Keeps a small motor's windings off its iron and carries the connection board. One goes on each end of the 19 mm stack. Datum: stack end and axis.

- Eight poles, 2 wide, from 8.9 to 12.5 mm out; behind each 4.6 wide shoe is a 0.6 gusset. The slots' outer walls form an octagon 12.5 from the axis.
- Each pole gets 52 turns of 0.2 wire, 1.75 mm deep, wound under tension.
- At one end, four pins 0.5 square press in at radius 12, at 67.5, 157.5, 202.5 and 292.5°; wire is wrapped round them.
- A 0.8 board lies 3.7 above the stack, with 1.2 holes at radius 12, at 22.5, 112.5, 247.5 and 337.5°. Plug forces must not reach the pins. Solder tails need 6 mm of room at 0°.
- The cap's room is an octagon 12.8 from the axis, 5.5 high.
- 4,000 a year; tooling is shared with other motors.

Thin walls in eight slots, with pegs and pin holes, make this a moulding. I take PA6 with 30% glass for stiffness under the winding. One shape serves both ends, so one mould is enough.

Sleeves reach 9.3 mm into the slots, leaving 0.4 between the two parts at mid-stack. They taper from 0.97 mm thick at the root to 0.8 at the tip, which releases them from the mould and leads them into the slots. Bridges 0.8 thick cover the pole ends, and cheeks behind the shoes hold the end turns. Each bridge rounds down into the slots on both sides at a radius of 0.8, its full thickness. The tensioned wire turns over these edges and needs a radius of about 0.5; square ones can cut its enamel.

The rim is 12.4 out, inside the cap. It rises to 3.7 as the board's seat, except round the pins, where the wire is wrapped, and at the solder tails. Four 1.28 pegs press into the board's 1.2 holes and take the plug's forces. The pin holes are 0.6 mm, so the square pins bite at their corners.

CAD program (build123d, mm):

```python
"""Insulator. It lies on the stack's end at z = 0; its sleeves reach down into the slots."""

from math import cos, radians, sin, tan
from build123d import *

LEAD_IN = 0.3
FRAME = 28
CAP_DRAFT = 1.5
POLES = 8
POLE_W, SHOE_W, SHOE_BACK, YOKE = 2, 4.6, 8.9, 12.5  # the last two from the axis
SHOE_GUSSET = 0.6  # behind each shoe, leads the outer teeth's flux into the pole
CAP_ROOM_R = 1.5
SLEEVE_L, SLEEVE_ROOT, SLEEVE_TIP = 9.3, (0.01, 0.98), (0.1, 0.9)  # both faces, from the steel
BRIDGE_T, RIM_H, RIM_OUT, CHEEK_W = 0.8, 2.8, 12.4, 5.6
POST_R, POST_D, POST_FILLET = 12, 1.7, 0.2
WRAP_D, TAILS_W = 4, 6  # the rim rises to the board, but for this room round each pin and at the socket's tails
PEG_D, PEG_GRIP, PEG_H, PEG_ANGLES = 1.2, 0.08, 1.1, (22.5, 112.5, 247.5, 337.5)  # tight in the board
COIL_R = 0.25
PIN_ANGLES = (67.5, 157.5, 202.5, 292.5)
SOCKET_H = 3.7
PIN_IN, PIN_HOLE_D = 0.4, 0.6  # the square pin's corners are 0.1 wider than its hole, and bite like a knurl
UP = (Align.CENTER, Align.CENTER, Align.MIN)


def turned(point, angle):
    c, s = cos(radians(angle)), sin(radians(angle))
    return point[0] * c - point[1] * s, point[0] * s + point[1] * c


PIN_POINTS = [turned((POST_R, 0), angle) for angle in PIN_ANGLES]
PEG_POINTS = [turned((POST_R, 0), angle) for angle in PEG_ANGLES]


def octagon(apothem, radius=0.0):
    with BuildSketch() as outline:
        RegularPolygon(apothem, POLES, major_radius=False, rotation=180 / POLES)
        if radius:
            fillet(outline.vertices(), radius)
    return outline.sketch


def slot_wall(gap, short=0.0, gusset=0.0):
    """The wall of the winding slot that follows the pole on +X, gap inside the steel, from shoe tip to shoe tip, or short of them."""
    shoe, pole = SHOE_BACK + gap, POLE_W / 2 + gap
    root = [(shoe, pole + gusset), (shoe + gusset, pole)] if gusset else [(shoe, pole)]
    half = [(shoe, SHOE_W / 2 - short), *root, (YOKE - gap, pole)]
    corner = (YOKE - gap, (YOKE - gap) * tan(radians(180 / POLES)))
    return [*half, corner, *[turned((x, -y), 360 / POLES) for x, y in reversed(half)]]


near, far = SLEEVE_ROOT
outer, inner = octagon(RIM_OUT, CAP_ROOM_R), octagon(YOKE - far)
with BuildPart() as sleeve:
    for z, (back, face) in ((0, SLEEVE_ROOT), (-SLEEVE_L, SLEEVE_TIP)):
        with BuildSketch(Plane.XY.offset(z)) as wall:
            Polygon(*slot_wall(back, back - near, SHOE_GUSSET), *reversed(slot_wall(face, back - near)), align=None)
            fillet([wall.vertices().sort_by_distance(corner)[0] for corner in slot_wall(face)[1:-1]], COIL_R)
    loft(ruled=True)
with BuildPart() as bridge:
    with BuildSketch(Plane.XZ) as bed, Locations(((SHOE_BACK + YOKE) / 2, 0)):
        Rectangle(YOKE - SHOE_BACK - 2 * far, BRIDGE_T + COIL_R, align=(Align.CENTER, Align.MIN))
        with Locations((0, BRIDGE_T)):
            RectangleRounded(YOKE - SHOE_BACK - 2 * far - 0.04, RIM_H, COIL_R, align=(Align.CENTER, Align.MIN), mode=Mode.SUBTRACT)
    bend = POLE_W / 2 + far - BRIDGE_T
    extrude(amount=bend, both=True)
    for side in (-bend, bend):  # the wire's bed rounds down into the slots, so that no edge cuts the enamel
        revolve(Pos(0, side, 0) * bed.sketch, axis=Axis((0, side, 0), (-side, 0, 0)), revolution_arc=90)
with BuildSketch() as rim:
    add(outer)
    add(inner, mode=Mode.SUBTRACT)
    with PolarLocations(POST_R, POLES, 180 / POLES):
        Circle(POST_D / 2)
    fillet(rim.face().inner_wires()[0].vertices(), POST_FILLET)
with BuildPart() as peg:
    Cylinder((PEG_D + PEG_GRIP) / 2, PEG_H, align=UP)
    chamfer(peg.edges().sort_by(Axis.Z)[-1], LEAD_IN)
with BuildPart() as insulator:
    with BuildSketch():
        add(rim.sketch)
        with PolarLocations(SHOE_BACK + near, POLES):
            Rectangle(far - near, CHEEK_W, align=(Align.MIN, Align.CENTER))
    extrude(amount=RIM_H)
    with BuildSketch(Plane.XY.offset(RIM_H)):  # the board's seat
        add(rim.sketch)
        with Locations(*PIN_POINTS):
            Circle(WRAP_D / 2, mode=Mode.SUBTRACT)
        Rectangle(FRAME, TAILS_W, align=(Align.MIN, Align.CENTER), mode=Mode.SUBTRACT)
    extrude(amount=SOCKET_H - RIM_H, taper=CAP_DRAFT)
    with Locations(*[(x, y, SOCKET_H) for x, y in PEG_POINTS]):
        add(peg.part)
    with PolarLocations(0, POLES):
        add([bridge.part, sleeve.part])
    with Locations(*[(x, y, PIN_IN) for x, y in PIN_POINTS]):
        Cylinder(PIN_HOLE_D / 2, RIM_H, align=UP, mode=Mode.SUBTRACT)

result = insulator.part
```
